This part lies under the screw heads that fix a strain wave reducer's flexible cup in an exoskeleton joint.

- The cup's boss is 40 mm across with a 20 mm bore. It has eight 6.6 mm holes on a 30 mm circle.
- The screws are M5 cap screws with 8.5 mm heads, drawn to 6 kN each. Their clamping force carries the joint's torque by friction, so it must not fade.
- A 20 mm spigot stands 0.5 mm proud of the boss.
- The cup is open above the boss, with grease around it.
- Four joints per machine, 60 machines: 240 a year.

The boss's holes are made for M6, so an M5 head would rest on a ring of only 22.5 mm². At 6 kN that is 266 MPa, which the cup's alloy steel bears: even mild steel takes about 490 MPa. But the ring is only 0.95 mm wide, and a screw can stand 0.8 mm off the middle of its hole. That leaves 0.15 mm under one side of the head, which would then bear unevenly and bend the screw. One common washer with 5.5 mm holes gives each head 33 mm² and 182 MPa, keeps at least 1.25 mm under it all round, and spreads the force over the boss below.

It is 40 mm across, like the boss, with a 21 mm bore that clears the spigot. The heads reach from 10.75 to 19.25 mm radius, so they lie fully on the metal.

I cut it by laser from 2.66 mm stainless 304 sheet, which needs no coating in grease. Eight holes in one piece also spare the fitter eight loose washers deep in the cup. Tumbling removes the burrs that would hold it off the boss.

The part in build123d (millimetres):

```python
"""Cup washer."""

import math
from build123d import *

CLEARANCE = {2.5: 2.9, 3: 3.4, 4: 4.5, 5: 5.5, 6: 6.6, 8: 9}
CUP_BORE = 20
CUP_BOSS = 40
CUP_PCD = 30
CUP_SCREWS = 8
CUP_WASHER_T = 2.66
TOP = Plane.XY


def polar(r, angle):
    return r * math.cos(math.radians(angle)), r * math.sin(math.radians(angle))


def bolt_circle(d, count, first=0):
    return [polar(d / 2, first + 360 * k / count) for k in range(count)]


def discs(d, *centres):
    with BuildSketch(mode=Mode.PRIVATE) as sketch:
        with Locations(*(centres or [(0, 0)])):
            Circle(d / 2)
    return sketch.sketch


def pad(sketch, low, high, plane=TOP, mode=Mode.ADD):
    extrude(plane.offset(min(low, high)) * sketch, amount=abs(high - low), dir=plane.z_dir, mode=mode)


def plate(sketch, thickness):
    with BuildPart() as flat:
        pad(sketch, 0, thickness)
    return flat.part


thickness = CUP_WASHER_T

result = plate(discs(CUP_BOSS) - discs(CUP_BORE + 1) - discs(CLEARANCE[5], *bolt_circle(CUP_PCD, CUP_SCREWS, 22.5)), thickness)
```
